For the side opening of a robot's wrist we need a cover that also anchors a flexible conduit. The conduit carries two motor leads on to the tilting head and is tugged at every move.

All positions are from the centre of the opening, x along the forearm:
- opening 101 × 100 mm (x × y), corners 14 mm;
- flat face round it, from x = −62 to 81 (about 59 at its corners) and about 150 mm across;
- M4 threads in that face at (±50, ±57), 7 mm deep;
- gasket under the cover, 1 mm when pressed;
- conduit fitting at the centre, outside: 19 mm bore, 4 mm flange, two M4 × 8 screws at (±21, 0), with nothing to hold them from behind.

Sealing is IP54. The cover comes off for work on the plugs inside. We build 300 a year.

The conduit fitting decides the thickness. Its screws are 8 mm long and pass a 4 mm flange, so 4 mm is left for thread. A 4 mm sheet uses all of it and needs no nuts inside, which would be out of reach when the cover is on. The same thickness stiffens the cover against the conduit's tugging.

The blank is 120 × 128 mm with 8 mm corners. It overlaps the opening by 9.5 mm at the sides and 14 mm at top and bottom, where the screws are, and stays within the flat face.

A 22 mm hole in the middle lets the leads through with a little room round the fitting's bore. Four 4.5 mm holes take the cover's own screws.

It is laser-cut from 5052-H32, and only the two M4 holes for the fitting are tapped afterwards. Aluminium keeps the weight at the arm's end low.

CAD program (CadQuery, mm):

```python
"""Wrist cover."""

from math import cos, radians, sin
import cadquery as cq

CLEAR = {3: 3.4, 4: 4.5, 5: 5.5, 6: 6.6, 8: 9, 10: 11, 12: 13.5, 16: 17.5}


def polar(r, angle):
    return r * cos(radians(angle)), r * sin(radians(angle))


def ring(d, count, start=0):
    return [polar(d / 2, start + 360 * k / count) for k in range(count)]


def corners(u, v):
    return [(u, v), (-u, v), (-u, -v), (u, -v)]


WRIST_COVER_SIZE = (120, 128, 8)
WRIST_COVER_SCREWS = corners(50, 57)

WRIST_COVER_T, WRIST_PORT_SCREWS = 4, ring(42, 2)

width, height, radius = WRIST_COVER_SIZE

cover = (
    cq.Workplane("XY")
    .box(width, height, WRIST_COVER_T, centered=(True, True, False))
    .edges("|Z")
    .fillet(radius)
    .faces(">Z")
    .workplane(origin=(0, 0, 0))
    .hole(22)
    .pushPoints(WRIST_COVER_SCREWS)
    .hole(CLEAR[4])
    .pushPoints(WRIST_PORT_SCREWS)
    .hole(4)
)

result = cover
```
